This part covers the underside of a teaching robot's circuit board and spreads the light of its coloured lamps on the table. Datum: centreline x, axle y, rear positive, in mm. Half the board's outline runs (23.5, -78), (50, -44.5), (50, -24.5), (39, -24.5), (39, 25), (24.5, 25), (22.5, 27.5). M3 nuts reach 3 mm below the board at (±34, -56) and (±34, 20). Floor sensors, 4.9 x 6.4 and reaching 6.5 down, stand at (±45, -35), (±10, -56.5) and (0, -56.5), and need a clear view. A nose part 27.5 wide reaches back to y = -64, its rear corners cut off by 5. Screws with 3.8 mm heads at (±26.5, ±9) must be reached by a driver. The floor is 14.9 below the board. 20,000 a year.

A flat plate does the whole job, so I cut it by laser from sheet, with no tool to pay for. Frosted acrylic spreads the lamps' light and cuts cleanly.

The sensors set the thickness. Below 3 mm nuts, a 2.5 mm sheet ends 5.5 mm under the board, so the 6.5 mm sensors stand 1 mm through it and see the floor freely. A 4 mm sheet would bury them by 0.5 mm.

The outline follows the board, with a notch round the nose part at a gap of 0.75 mm. The sensor windows are 6.4 x 7.8 mm, at least 0.7 mm clear all round, with 0.5 mm corners. Beside the outer sensors this leaves a strip of 1.8 mm to the edge.

The four fixing holes are 3.5 mm for M3 screws, which takes up small errors in the nuts' places. Four 6 mm holes let a driver through to the screws above.

The model, in build123d:

```python
"""Guard."""

from build123d import *

SIDES = (1, -1)  # left, right
EAR_X = 26.5
EAR_Y = 9
NOSE_Y = -78
CHASSIS = [(23.5, NOSE_Y, 7), (50, -44.5, 5), (50, -24.5, 2), (39, -24.5, 2), (39, 25, 2), (24.5, 25, 1), (22.5, 27.5, 2)]
GUARD_NUTS = [(s * 34, y) for s in SIDES for y in (-56, 20)]
MOTOR_SCREWS = [(s * EAR_X, t * EAR_Y) for s in SIDES for t in SIDES]
GUARD_T, GUARD_ACCESS, GUARD_WINDOW, GUARD_WINDOW_R, GUARD_GAP = 2.5, 6, (6.4, 7.8), 0.5, 0.75
GUARD_HOLE = 3.5  # takes up the play of the soldered nuts
LINE_SENSORS = [(-45, -35), (-10, -56.5), (0, -56.5), (10, -56.5), (45, -35)]
CRADLE_Y = -72
CRADLE_W = 27.5
CRADLE_BACK = 8
CRADLE_CORNER = 5


def mirrored(half):
    """The whole outline from its half on +x."""
    return [*half, *((-x, *rest) for x, *rest in reversed(half))]


def rounded(corners):
    """A sketch from corners (x, y, radius)."""
    with BuildSketch() as shape:
        Polygon(*[c[:2] for c in corners], align=None)
        for x, y, radius in corners:
            if radius:
                fillet(shape.vertices().sort_by_distance((x, y, 0))[0], radius)
    return shape.sketch


def guard_outline():
    """That of the main board, with a notch for the roller cradle."""
    x, y = CRADLE_W / 2 + GUARD_GAP, CRADLE_Y + CRADLE_BACK + GUARD_GAP
    notch = [(x - CRADLE_CORNER - 0.4, y, 2), (x, y - CRADLE_CORNER - 0.4, 2), (x, NOSE_Y, 1)]
    return rounded(mirrored(notch + CHASSIS))


with BuildPart() as guard:
    with BuildSketch():
        add(guard_outline())
        with Locations(*GUARD_NUTS):
            Circle(GUARD_HOLE / 2, mode=Mode.SUBTRACT)
        with Locations(*MOTOR_SCREWS):  # a driver reaches the motor screws
            Circle(GUARD_ACCESS / 2, mode=Mode.SUBTRACT)
        with Locations(*LINE_SENSORS):
            RectangleRounded(*GUARD_WINDOW, GUARD_WINDOW_R, mode=Mode.SUBTRACT)
    extrude(amount=GUARD_T)

result = guard.part
```
